Hydraulic pipes run in pairs along the boom and arm of an excavator. Each pair is held by a bought twin clamp, and we need the piece between clamp and boom. The pipes are 28 mm thick, 46 mm apart, and lie directly on your part. The clamp covers 36 mm along the pipes and 88 mm across them. One M10 × 50 bolt goes down through its middle, and its head seats 35 mm above your top face.

The boom's plate is 12 mm thick and the arm's 8 mm. Both are closed boxes, so nobody can reach behind them, and we don't want holes in them. Worst case, oil pressure pushes 11.9 kN along a pipe. Mud and rain. We use 16 on a machine, two of them without a clamp for now: 1,600 a year.

With no access behind the plate, the thread has to be in the pad and the pad has to be welded on. I saw it from flat bar of mild steel S235, 40 × 20 mm, in lengths of 88 mm. At 1,600 a year a cut, one hole and a tap is about as little work as it can be.

The 88 mm matches the clamp and carries both pipes, whose outer edges are 74 mm apart. The 40 mm leaves 2 mm beyond the clamp on either side.

Thickness follows from the bolt. It reaches 50 − 35 = 15 mm into the pad, one and a half diameters of thread. A 20 mm pad leaves 5 mm before the bolt would touch the boom. With a weld of 3 mm throat all round, 256 mm long, the 11.9 kN gives 16 MPa of shear. It acts 34 mm above the boom, which adds about 33 MPa of bending.

CAD program (CadQuery, mm):

```python
"""Pipe pad."""

import cadquery as cq

PIPE_PAD = 20

result = (
    cq.Workplane("XY")
    .rect(40, 88)
    .circle(5)
    .extrude(PIPE_PAD)
)
```
